- Job: carry a servo motor's torque deep into a robot's shoulder reducer, and give the oil seal on the way a running surface.
- Datum: the motor's mounting face. Its 19 mm shaft has a shoulder at 6 mm, its end at 45 mm, an M6 end thread 18 mm deep, and a 6 mm key from 9 to 31 mm.
- A lip seal for a 35 mm shaft touches at 16 mm; grease lies beyond it and must not reach the motor.
- The way is 39 mm wide from 18 to 31 mm, 34 mm from 50 to 116 mm, and 24 mm from there to its end at 120 mm.
- Three gears of 63 straight teeth, module 0.8, stand round the axis at 32.4 mm, from 98 to 110 mm.
- Free length for everything: 120 mm.
- Peak torque 21 N m, both ways; up to 4,850 rpm.
- 800 pieces a year; mesh play 0.06 mm, half from this gear; teeth can't be ground.

The centres call for 18 teeth, only 14.4 mm across the pitch circle. Three meshes share 21 N m, 970 N each, and over 12 mm of width the flanks see roughly 1,250 MPa at peak. That calls for a hard case on a tough core: 16MnCr5, hobbed and case hardened.

The body steps down from the 35 mm seal journal to 30, 20 and 12 mm. The last neck is just under the 12.4 mm root circle, so the hob can run out. With its 6.6 mm bore it twists at about 68 MPa.

The shaft's bore is blind, so a 26 mm groove at 32 to 36 mm gives the keyway tool somewhere to end. The groove is deeper than the keyway's roof.

A long M6 screw through the gear draws it onto the shaft. A sealing washer under its head closes the bore to grease. Bore and journal are ground after hardening.

The part in build123d (millimetres):

```python
"""J2 input gear."""

import math
from collections import namedtuple
from build123d import *

AXIS = (0, 0)
Thread = namedtuple("Thread", "pitch core clear head key")
METRIC = {3: Thread(0.5, 2.5, 3.4, 5.5, 2.5), 4: Thread(0.7, 3.3, 4.5, 7, 3), 5: Thread(0.8, 4.2, 5.5, 8.5, 4), 6: Thread(1, 5, 6.6, 10, 5),
          8: Thread(1.25, 6.8, 9, 13, 6), 10: Thread(1.5, 8.5, 11, 16, 8), 12: Thread(1.75, 10.2, 13.5, 18, 10), 16: Thread(2, 14, 18, 24, 14)}
POINT = 0.5 / math.tan(math.radians(70))  # length of a 140 degree drill point, per mm of diameter


def polar(r, angle, centre=AXIS):
    return (centre[0] + r * math.cos(math.radians(angle)), centre[1] + r * math.sin(math.radians(angle)))


def circle_of(count, pcd, first=0, centre=AXIS):
    return [polar(pcd / 2, first + 360 * k / count, centre) for k in range(count)]


def oblong(u0, u1, v0, v1, r=0):
    return [(u0, v0, r), (u1, v0, r), (u1, v1, r), (u0, v1, r)]


def spot(side, at, level):
    """The point at `level` along the axis of `side`; `at` gives the other two coordinates in the order x, y, z."""
    point = list(at[:2])
    point.insert("XYZ".index(side[-1]), level)
    return Vector(point)


def heading(side):
    return spot(side, AXIS, sign(side))


def sign(side):
    return -1 if side[0] == "-" else 1


def stand(side, at, level, spin=0):
    """A place whose z looks toward `side`."""
    return Plane(spot(side, at, level), (0, 1, 0) if side[-1] == "X" else (1, 0, 0), heading(side)).location * Rot(0, 0, spin)


def outline(axis, points, level):
    """A closed wire through (u, v) or (u, v, corner radius), square to `axis`."""
    places, runs = [spot(axis, p, level) for p in points], []
    for k, here in enumerate(places):
        r = points[k][2] if len(points[k]) > 2 else 0
        back, on = (places[k - 1] - here).normalized(), (places[(k + 1) % len(places)] - here).normalized()
        half = math.radians(back.get_angle(on)) / 2
        runs.append((here + back * (r / math.tan(half)), here + (back + on).normalized() * (r / math.sin(half) - r), here + on * (r / math.tan(half))) if r else (here,))
    edges = []
    for run, following in zip(runs, runs[1:] + runs[:1]):
        if len(run) > 1:
            edges.append(Edge.make_three_point_arc(*run))
        if (following[0] - run[-1]).length > 1e-6:
            edges.append(Edge.make_line(run[-1], following[0]))
    return Wire(edges)


def prism(axis, points, start, end, taper=0, edge=0):
    """The outline extruded from start to end; taper leans its walls in, edge rounds its far rim."""
    face, way = Face(outline(axis, points, start)), spot(axis, AXIS, end - start)
    face = face if face.normal_at().dot(way) > 0 else -face
    with BuildPart() as solid:
        extrude(face, amount=way.length, dir=way.normalized(), taper=taper)
        if edge:
            fillet(solid.faces().sort_by(Axis((0, 0, 0), way))[-1].edges(), edge)
    return solid.part


def block(x0, x1, y0, y1, z0, z1):
    return Solid.make_box(x1 - x0, y1 - y0, z1 - z0, Plane((x0, y0, z0)))


def chamfered(profile):
    """(diameter, z) points, where a third number breaks that corner at 45 degrees."""
    points = []
    for k, (d, z, *size) in enumerate(profile):
        for other in (profile[k - 1], profile[(k + 1) % len(profile)]) if size else ():
            step = size[0] / math.hypot((other[0] - d) / 2, other[1] - z)
            points.append((d + (other[0] - d) * step, z + (other[1] - z) * step))
        if not size:
            points.append((d, z))
    return points


def turned(profile, axis="Z", at=AXIS):
    """A body of revolution from (diameter, level, corner radius) points."""
    section = Face(outline("Y", [(d / 2, *rest) for d, *rest in profile], 0))
    return stand("+" + axis, at, 0) * Solid.revolve(section, 360, Axis.Z)


def less(*solids):
    add(list(solids), mode=Mode.SUBTRACT)


Bore = namedtuple("Bore", "name side at d top floor island lead cored turn", defaults=(0, 0, 0, None))
Flat = namedtuple("Flat", "name side box top floor r turn", defaults=(10, None))
Keyway = namedtuple("Keyway", "name width bore top floor")
Rim = namedtuple("Rim", "name side box top size turn", defaults=(0.4, None))  # a chamfer round a square face


def drill_depth(holes):
    """How deep the drill's full diameter goes: a tap and a reamer need room below them."""
    return holes.depth + {"tap": 3 * METRIC.get(holes.d, METRIC[3]).pitch, "ream": 1}.get(holes.kind, 0)


def keyway_top(bore, width):
    """DIN 6885: from the axis to the roof of the hub's keyway."""
    return bore / 2 + {3: 1.4, 6: 2.8}[width]


def cutters(cut):
    if isinstance(cut, Keyway):
        return [block(0, keyway_top(cut.bore, cut.width), -cut.width / 2, cut.width / 2, *sorted((cut.top, cut.floor)))]
    if isinstance(cut, Rim):
        rim, foot = oblong(*cut.box), cut.top - cut.size * sign(cut.side)
        solids = [prism(cut.side, rim, foot, cut.top) - prism(cut.side, rim, foot, cut.top, 45)]
    elif isinstance(cut, Flat):
        solids = [prism(cut.side, oblong(*cut.box, cut.r), cut.floor, cut.top)]
    elif isinstance(cut, Bore):
        high, c = abs(cut.top - cut.floor), cut.lead
        if cut.island:
            profile = [(cut.island, 0), (cut.d, 0), (cut.d, high), *([(cut.island - 2 * c, high), (cut.island, high - c)] if c else [(cut.island, high)])]
        else:
            profile = [(0, 0), (cut.d, 0), *([(cut.d, high - c), (cut.d + 2 * c, high)] if c else [(cut.d, high)]), (0, high)]
        solids = [stand(cut.side, cut.at, cut.floor) * turned(profile)]
    else:
        core, deep = METRIC[cut.d].core if cut.kind == "tap" else cut.d, drill_depth(cut)
        steps = [(cut.d, -cut.depth), (core, -cut.depth)] if cut.kind == "tap" else []
        tool = turned([(0, 0), (cut.d, 0), *steps, (core, -deep), (0, -deep - (cut.kind != "counterbore") * POINT * core)])
        solids = [stand(cut.side, at, cut.top) * tool for at in cut.at]
    return [cut.turn * solid for solid in solids] if cut.turn else solids


def machine(cuts):
    """Takes the features off the piece that is being built."""
    less(*[solid for cut in cuts for solid in cutters(cut)])


PRESSURE_ANGLE, BACKLASH = math.radians(20), 0.06  # the play of a mesh; half of it comes off each gear
Teeth = namedtuple("Teeth", "module count start end helix backlash", defaults=(0, BACKLASH))  # the hob's module; a positive helix is right-handed


def pitch_radius(teeth):
    return teeth.module * teeth.count / 2 / math.cos(math.radians(teeth.helix))


def face_angle(teeth):
    """The pressure angle as seen along the axis."""
    return math.atan(math.tan(PRESSURE_ANGLE) / math.cos(math.radians(teeth.helix)))


def helix_lead(teeth):
    return 2 * math.pi * pitch_radius(teeth) / math.tan(math.radians(teeth.helix))


def half_tooth(teeth, r):
    """The angle from a tooth's middle to its involute flank at radius r, in degrees."""
    angle = face_angle(teeth)
    slope = math.acos(min(1, pitch_radius(teeth) * math.cos(angle) / r))
    return math.degrees((math.pi - teeth.backlash / teeth.module) / (2 * teeth.count) + math.tan(angle) - angle - math.tan(slope) + slope)


def tip_diameter(teeth):
    return round(2 * (pitch_radius(teeth) + teeth.module), 2)


def tooth_gaps(teeth):
    """What the hob takes off a blank; where the teeth start, one stands on +x."""
    m, n, pitch, width = teeth.module, teeth.count, pitch_radius(teeth), teeth.end - teeth.start
    root, tip = pitch - 1.25 * m, pitch + 1.1 * m
    foot = max(root, pitch * math.cos(face_angle(teeth)))
    edges = []
    for k in range(n):
        point = lambda r, hand, tooth=k: (*polar(r, 360 * tooth / n + hand * half_tooth(teeth, r)), teeth.start)
        for hand in (-1, 1):
            edges.append(Edge.make_three_point_arc(*[point(r, hand) for r in (foot, 0.6 * foot + 0.4 * tip, tip)]))
            if foot > root:
                edges.append(Edge.make_line(point(root, hand), point(foot, hand)))
        edges += [Edge.make_line(point(tip, -1), point(tip, 1)), Edge.make_line(point(root, 1), point(root, -1, k + 1))]
    gaps = Face(Wire.make_circle(tip + m, Plane.XY.offset(teeth.start)), [Wire(edges)])
    return Solid.extrude_linear_with_rotation(gaps, (0, 0, teeth.start), (0, 0, width), 360 * width / helix_lead(teeth)) if teeth.helix else Solid.extrude(gaps, (0, 0, width))


Motor = namedtuple("Motor", "name frame pilot pcd screw flange shaft reach stator brake cap grams seal", defaults=(None,))
MOTOR_SEAL = (25, 40, 7)
BIG_MOTOR = Motor("AC servo motor 110 frame, 2.5 kW, 8 N m, 400 V 7 A, 24 V brake, 17 bit absolute encoder, FKM oil seal", 110, 95, 130, 8, 12, 19, 45, 122, 34, 24, 9800, MOTOR_SEAL)
KEY = {19: 6, 10: 3}  # DIN 6885 key width for each shaft
MOTOR_KEY = 22
SHOULDER = {19: 6, 10: 3}  # from the motor's face to the shaft's shoulder
Cycloidal = namedtuple("Cycloidal", "name flange thick body back front carrier out bore pins sun planet cranks crank case_holes case_screw out_holes out_screw dowel grams")


def clusters(outer, inner, first):
    """Three groups of six screws, between the cranks."""
    return [polar(pcd / 2, first + 120 * k + a) for k in range(3) for pcd, angles in ((outer, (-24, -8, 8, 24)), (inner, (-11, 11))) for a in angles]


J2_REDUCER = Cycloidal("cycloidal reducer, size 100N, 141 to 1, 1000 N m", 189, 14, 160, -42, 19, 140, 26, 34, 40, Teeth(0.8, 18, 7, 21), Teeth(0.8, 63, 8, 20),
                       (0, 120, 240), 18, circle_of(16, 174, 11.25), 8, clusters(114, 82, 60), 8, (polar(32, 60), 6), 11600)
SHAFT_SEAL = (35, 52, 7)
CHEEK = -74
J2_MOTOR_SEAT = 16
Round = namedtuple("Round", "outside inside teeth cuts ground", defaults=((), (), ()))


def input_pinion(motor, unit, behind):
    """The long input gear of a cycloidal reducer, whose seat lies `behind` in front of the motor's face."""
    teeth = unit.sun._replace(start=unit.sun.start + behind, end=unit.sun.end + behind)
    start, floor, bore, journal = SHOULDER[motor.shaft], motor.reach + 1, motor.shaft, SHAFT_SEAL[0]
    relief = (start + MOTOR_KEY + 4, start + MOTOR_KEY + 8)  # the bore is blind, so the keyway's tool runs out into this groove
    return Round([(journal, start, 0.5), (journal, relief[1] + 3, 1.5), (30, relief[1] + 3), (30, floor + 4, 1.5), (20, floor + 4), (20, teeth.start - 13, 1), (12, teeth.start - 13), (12, teeth.start),
                  (tip_diameter(teeth), teeth.start), (tip_diameter(teeth), teeth.end)],
                 [(bore, start, 0.5), (bore, relief[0]), (26, relief[0]), (26, relief[1]), (bore, relief[1]), (bore, floor), (METRIC[6].clear, floor), (METRIC[6].clear, teeth.end)], (teeth,),
                 [Keyway("Keyway", KEY[bore], bore, start, sum(relief) / 2)], [bore, journal])


J2_INPUT_GEAR = input_pinion(BIG_MOTOR, J2_REDUCER, J2_MOTOR_SEAT - CHEEK)
piece = J2_INPUT_GEAR

low, high = piece.outside[0][1], piece.outside[-1][1]
with BuildPart() as part:
    add(turned(chamfered([*piece.outside, *(piece.inside or [(0, low), (0, high)])[::-1]])))
    for teeth in piece.teeth:
        less(tooth_gaps(teeth))
    if piece.cuts:
        machine(piece.cuts)

result = part.part
```
